The whole drive of a small measuring instrument hangs on this part. With x from the centre, y rearward and heights from the underside of a 0.91 mm base plate (M2 screws at x ±34, y ±6.3), it holds a 12 x 10 x 24 mm gear motor running left from x -11 at height 28 (4 mm spigot, two M1.6 screws 4.5 either side), a 5 mm bearing bush on that axis from x 32.7, flanged at 36, and a 4 x 50 mm guide rod at height 16.5, with x -7 to 32 free for a carriage. A 9 mm round probe travels beneath at height 6.8, its 7.5 mm wide foot reaching x -34.5; the case screws on at y -8.5 at (-22, 16.5) and (13.5, 23.5) and at y 11.5 at (±34, 16.5), and a guide plate lies on top at height 34, with M2 screws at x -9, y 0 and x 34, y 8. An M2 set screw from the top at x 34, y 0 holds the bush. A hand's 20 N passes through; 2,000 a year.

The neighbours ask for three upright walls, at the left end, at the motor face and at the bush, joined along the front. That is a constant section, so it is extruded in 6063-T6: a 2 mm web with three 4 mm walls. Lengths are sawn off, milled to 33.1 mm and bored. Machining from solid would turn most of the block into chips.

The rod's holes go through the middle and right walls and are reamed in line, with an M2 set screw from the front at each. Openings at the foot, 9 mm wide on the left and 11.4 in the middle, let the probe through. The left wall stops at height 21, under the motor.

Two 2.2 mm holes in the right wall line up with the motor screws, so a long hex key reaches them from outside. The 20 N is trivial for walls this thick.

CAD program (build123d, mm):

```python
"""Frame."""

from build123d import *

HALF_D = 15
SOLE_T = 0.91
GUIDE_H = 16.5
FEED_H = 28
FRAME_TOP = 34
LEFT_WALL_TOP = 21
FRAME_X, FRAME_WALL, FRAME_FRONT, FRAME_REAR, WEB_T, MOTOR_X = 36, 4, -8.5, 11.5, 2, -11
WALL_X, MIDDLE_X = FRAME_X - FRAME_WALL / 2, MOTOR_X + FRAME_WALL / 2
SKID_ARCH, PICKUP_ARCH = (9, 11.5), (11.4, 11.9)  # width, height
FRAME_SCREWS = [(-22, GUIDE_H), (13.5, 23.5)]
SOLE_SCREWS = [(x, y) for x in (-WALL_X, WALL_X) for y in (-6.3, 6.3)]
KEYWAY_D = 2.2
M2_HOLE = (1.6, 6.5, 2, 5.3)
ROD_D = 4
SPIGOT_D = 4
MOTOR_SCREW_Y = 4.5
BUSH_D = 5
PLATE_SCREWS = [(MIDDLE_X, 0), (WALL_X, 8)]
UP = (Align.CENTER, Align.CENTER, Align.MIN)
CUT = Mode.SUBTRACT


def level(z):
    return Plane.XY.offset(z)


def turned(points, axis=Axis.Z):
    """A solid of revolution from (radius, length) points."""
    with BuildPart() as part:
        with BuildSketch(Plane.XZ):
            Polygon(*(p if axis == Axis.Z else p[::-1] for p in points), align=None)
        revolve(axis=axis)
    return part.part


def drilled(d, depth, tap=0, tap_depth=0):
    """The room of a blind hole along -z with its drill point; a thread is plain at its major diameter."""
    mouth = [(tap / 2, 0), (tap / 2, -tap_depth), (d / 2, -tap_depth)] if tap else [(d / 2, 0)]
    return turned([(0, 0), *mouth, (d / 2, -depth), (0, -depth - 0.3 * d)])


def frame_section():
    with BuildSketch() as section:
        with Locations((0, FRAME_FRONT)):
            Rectangle(2 * FRAME_X, WEB_T, align=(Align.CENTER, Align.MIN))
            with Locations((-WALL_X, 0), (MIDDLE_X, 0), (WALL_X, 0)):
                Rectangle(FRAME_WALL, FRAME_REAR - FRAME_FRONT, align=(Align.CENTER, Align.MIN))
        fillet(section.vertices(), 0.5)
    return section.sketch


with BuildPart() as frame:
    extrude(level(SOLE_T) * frame_section(), FRAME_TOP - SOLE_T)
    with Locations((-FRAME_X - 1, FRAME_FRONT + WEB_T, LEFT_WALL_TOP)):  # room for the motor
        Box(FRAME_WALL + 3, 2 * HALF_D, FRAME_TOP, align=Align.MIN, mode=CUT)
    with Locations((-WALL_X, 0)):
        Box(FRAME_WALL, *SKID_ARCH, align=UP, mode=CUT)
    with Locations((MIDDLE_X, 0)):
        Box(FRAME_WALL, *PICKUP_ARCH, align=UP, mode=CUT)
    with BuildSketch(Plane.YZ.offset(MOTOR_X)):  # guide rod, motor spigot and screws
        with Locations((0, GUIDE_H)):
            Circle(ROD_D / 2)
        with Locations((0, FEED_H)):
            Circle(SPIGOT_D / 2)
            with GridLocations(2 * MOTOR_SCREW_Y, 0, 2, 1):
                Circle(0.9)
    extrude(amount=FRAME_WALL, mode=CUT)
    with BuildSketch(Plane.YZ.offset(FRAME_X)):  # guide rod, end bush, and ways for the motor screws' key
        with Locations((0, GUIDE_H)):
            Circle(ROD_D / 2)
        with Locations((0, FEED_H)):
            Circle(BUSH_D / 2)
            with GridLocations(2 * MOTOR_SCREW_Y, 0, 2, 1):
                Circle(KEYWAY_D / 2)
    extrude(amount=-FRAME_WALL, mode=CUT)
    with Locations(*[Pos(x, FRAME_FRONT + WEB_T, z) * Rot(-90, 0, 0) for x, z in FRAME_SCREWS]):
        Hole(1.2, WEB_T)
    with Locations(*[Pos(x, FRAME_REAR, GUIDE_H) * Rot(-90, 0, 0) for x in (-WALL_X, WALL_X)], *[Pos(x, y, SOLE_T) * Rot(180, 0, 0) for x, y in SOLE_SCREWS]):
        add(drilled(*M2_HOLE), mode=CUT)
    with Locations(*[(x, y, FRAME_TOP) for x, y in [*PLATE_SCREWS, (WALL_X, 0)]]):  # for the guide plate and the end bush's set screw
        add(drilled(*M2_HOLE), mode=CUT)
    with Locations(*[Pos(x, FRAME_FRONT, GUIDE_H) * Rot(90, 0, 0) for x in (MIDDLE_X, WALL_X)]):  # for the rod's set screws
        Hole(1, -FRAME_FRONT)

result = frame.part
```
